The core of a servo rotor is a 60 mm stack of sheet on a plain shaft seat, 21.00 mm across. It carries eight flat-backed magnets in each of two rows, and the second row is turned by 7.5 degrees from the first.

A magnet is 14 mm wide, 3.5 mm thick at its crown and 1.25 mm at its edges. The crowns must lie at radius 22 from the axis. Adhesive and an outer bandage hold the magnets, and the bandage must touch only them.

Peak torque is 8 Nm, which pushes each magnet sideways with about 25 N. Speed is 6,000 rpm, and the axis starts and stops often, so spare weight is unwelcome. The core turns with the field and sees little alternating flux. We build 6,000 rotors a year.

Because the core sees little alternating flux, thin low-loss sheet would gain little. M400-50A at 0.5 mm needs 120 sheets a rotor, cut in a progressive die.

The outline is an octagon with its flats 18.5 mm from the axis, which puts the 3.5 mm crowns at radius 22. A nib at each corner rises 0.6 mm and takes the sideways push. It is lower than the magnets' 1.25 mm edges, so the bandage doesn't touch it. Flats are 14.1 mm wide, 0.1 mm more than the magnets.

The bore is round, 20.94 mm, for 0.06 mm of interference. Even 5 N/mm² of pressure, at a friction of 0.12, would hold about 25 Nm. Without a key, the same sheet serves both rows, and the second pack is simply pressed on 7.5 degrees round.

Eight 4.5 mm holes on a 29 mm circle take about 60 g out of the core.

The part in CadQuery (millimetres):

```python
"""Rotor lamination."""

from math import cos, hypot, radians, sin
import cadquery as cq

SHEET = 0.5
POLES = 8
CORE_FLAT, CORE_NIB, CORE_HOLE_D, CORE_HOLE_PCD = 18.5, 0.6, 4.5, 29
MAGNET_W = 14
MAGNET_PLAY = 0.1
CORE_SEAT_D = 21
CORE_GRIP = 0.06


def polar(r, angle):
    return r * cos(radians(angle)), r * sin(radians(angle))


def turned(corners, angle):
    c, s = polar(1, angle)
    return [(x * c - y * s, x * s + y * c) for x, y in corners]


def core_corners():
    """An octagon with a nib at each corner, between which the magnets lie."""
    y, top = (MAGNET_W + MAGNET_PLAY) / 2, CORE_FLAT + CORE_NIB
    flat = [(top, -y), (CORE_FLAT, -y), (CORE_FLAT, y), (top, y)]
    return [corner for k in range(POLES) for corner in turned(flat, 360 / POLES * k)]


# The tips of the nibs lie outside this radius, their roots inside it
nib_middle = hypot(CORE_FLAT + CORE_NIB / 2, (MAGNET_W + MAGNET_PLAY) / 2)

sheet = (
    cq.Workplane("XY")
    .polyline(core_corners())
    .close()
    .extrude(SHEET)
    .edges("|Z")
    .filter(lambda e: hypot(e.Center().x, e.Center().y) > nib_middle)
    .fillet(0.25)
    .faces(">Z")
    .workplane(origin=(0, 0, 0))
    .hole(CORE_SEAT_D - CORE_GRIP)
    .faces(">Z")
    .workplane(origin=(0, 0, 0))
    .polarArray(CORE_HOLE_PCD / 2, 360 / POLES * 0.5, 360, POLES)
    .hole(CORE_HOLE_D)
)

result = sheet
```
